Draw water off the glass ahead of a window cleaning robot's drive belts, in both directions of travel: that is this part's job, with a light pressure of about 2 N along its length. It is held in a straight channel 167.5 mm long with closed ends; taking the glass as datum, the channel's mouth is 2.2 mm up and 3.3 mm wide, its roof is at 5.6 mm, and four pairs of ribs, each 12 mm long, stand out from its walls between 3.0 and 3.8 mm with 2.0 mm between them. The belts' outer edges are 143 mm apart. The part is pushed in by hand from below, meets detergent, sun and 0 to 40 °C, and is needed 200,000 times a year.

The section can be the same from end to end, so I extrude it and cut it to 167 mm. That leaves 0.5 mm in the channel and covers the belts by 12 mm on each side. Silicone stays supple in cold, sun and detergent.

The lip is 0.8 mm thick at its root and 0.5 mm at its edge. It reaches 0.4 mm past the glass line, so it folds over against the travel and drags a clean edge. The section is symmetrical, which lets it fold either way. The pressure of 2 N has to be tested.

The head is 3.0 mm wide in the 3.3 mm channel. A groove on each side narrows it to 1.9 mm between 2.95 and 3.8 mm, where the ribs snap in with 2.0 mm between them. Above the groove the head tapers to 1.8 mm, so it finds its way between the ribs when pushed in.

CAD program (FreeCAD, mm):

```python
"""Squeegee blade."""

import FreeCAD as App
import Part
from FreeCAD import Vector

BLADE_L = 167
BLADE_PROUD = 0.4
HOLDER_Z = 2.2
LUG_Z = 3
LUG_H = 0.8
CHANNEL_W, CHANNEL_TOP = 3.2, 5.6
BLADE_SECTION = [(0.25, -BLADE_PROUD), (0.4, HOLDER_Z), (CHANNEL_W / 2 - 0.1, HOLDER_Z), (CHANNEL_W / 2 - 0.1, LUG_Z - 0.05), (0.95, LUG_Z - 0.05),
                 (0.95, LUG_Z + LUG_H), (CHANNEL_W / 2 - 0.1, LUG_Z + LUG_H), (0.9, CHANNEL_TOP)]
BLADE_SECTION += [(-y, z) for y, z in BLADE_SECTION[::-1]]

points = [Vector(-BLADE_L / 2, y, z) for y, z in BLADE_SECTION]
profile = Part.Face(Part.makePolygon(points + points[:1]))
blade = profile.extrude(Vector(BLADE_L, 0, 0))

result = blade
Part.show(result)
```
